A pallet stacker's support leg ends in a box that holds two load rollers. This part is one side of that box. Datum: the rollers' common pivot, 40 mm above the floor, on the leg's centre plane.

- The leg is 110 mm wide, reaches from 17 below to 38 above the datum, and ends 100 mm behind it.
- The pivot's end is 16 mm in diameter; this side takes 4 kN from it.
- A 10 mm stop pin sits 84 mm behind the pivot at the same height.
- Rollers and rockers fill 54.5 mm either side of the centre plane and reach 94 mm ahead.
- The opposite side ends on the centre plane, 105 to 115 mm ahead of the pivot, and must join this one.
- A fork comes down over the box: stay within 69 mm of the centre plane and 44 mm above the datum.
- Keep 10 mm off the floor.
- Indoor use; 400 a year.

The side has to fit between the rollers' rockers at 54.5 mm and the fork at 69 mm. A 10 mm plate fills 55 to 65 and leaves 0.5 mm for the rockers and 4 mm for the fork.

It is laser-cut from S235 and bent once, with 14 mm inside radius, so the same piece forms half the nose and meets the other side on the centre plane. The nose's inner face is 105 mm ahead, 11 mm clear of the rollers.

The plate overlaps the leg by 60 mm for welding. It is 64 mm high, from 26 below the pivot to 38 above, level with the leg's top. At the leg's end it bends with 4 kN × 100 mm = 0.4 kN·m, which gives 59 MPa in a 10 × 64 section, so mild steel is enough. The pivot's end presses on its hole with 4,000 / (16 × 10) = 25 MPa.

The pivot's hole is reamed after welding, in line with the opposite side, and the stop pin's hole with it.

CAD program (FreeCAD, mm):

```python
"""Far roller cheek.

x runs forward, y from the leg's centre plane out to this side, z up from the floor; the pivot is at x = 650, z = 40.
"""

import math

import FreeCAD as App
import Part
from FreeCAD import Vector

UP = Vector(0, 0, 1)
FAR = Vector(0, 1, 0)
LEG_Z = 23
LEG_W = 110
LEG_H = 55
LEG_TOP = LEG_Z + LEG_H
CHEEK_X, CHEEK_Z, CHEEK_T, CHEEK_R = (490, 765), 14, 10, 24
BOGIE_X = 650
ROLLER_D = 80
BOGIE_STOP_R = 84
BOGIE_STOP_D = 10
PIVOT_END_D = 16


def bend(x, y, radius):
    """A quarter arc about (x, y), from its far side round to its front."""
    k = radius * math.sqrt(0.5)
    return Part.Arc(
        Vector(x, y + radius, CHEEK_Z),
        Vector(x + k, y + k, CHEEK_Z),
        Vector(x + radius, y, CHEEK_Z),
    ).toShape()


back, front = CHEEK_X
inside = LEG_W / 2
outside = inside + CHEEK_T
bend_x, bend_y = front - CHEEK_R, outside - CHEEK_R

section = Part.Wire([
    Part.makeLine(Vector(back, outside, CHEEK_Z), Vector(bend_x, outside, CHEEK_Z)),
    bend(bend_x, bend_y, CHEEK_R),
    Part.makeLine(Vector(front, bend_y, CHEEK_Z), Vector(front, 0, CHEEK_Z)),
    Part.makeLine(Vector(front, 0, CHEEK_Z), Vector(front - CHEEK_T, 0, CHEEK_Z)),
    Part.makeLine(Vector(front - CHEEK_T, 0, CHEEK_Z), Vector(front - CHEEK_T, bend_y, CHEEK_Z)),
    # the inner bend runs the other way round the section
    bend(bend_x, bend_y, CHEEK_R - CHEEK_T).reversed(),
    Part.makeLine(Vector(bend_x, inside, CHEEK_Z), Vector(back, inside, CHEEK_Z)),
    Part.makeLine(Vector(back, inside, CHEEK_Z), Vector(back, outside, CHEEK_Z)),
])
cheek = Part.Face(section).extrude(UP * (LEG_TOP - CHEEK_Z))

for d, x in ((PIVOT_END_D, BOGIE_X), (BOGIE_STOP_D, BOGIE_X - BOGIE_STOP_R)):
    cheek = cheek.cut(Part.makeCylinder(d / 2, CHEEK_T, Vector(x, inside, ROLLER_D / 2), FAR))

result = cheek
Part.show(result)
```
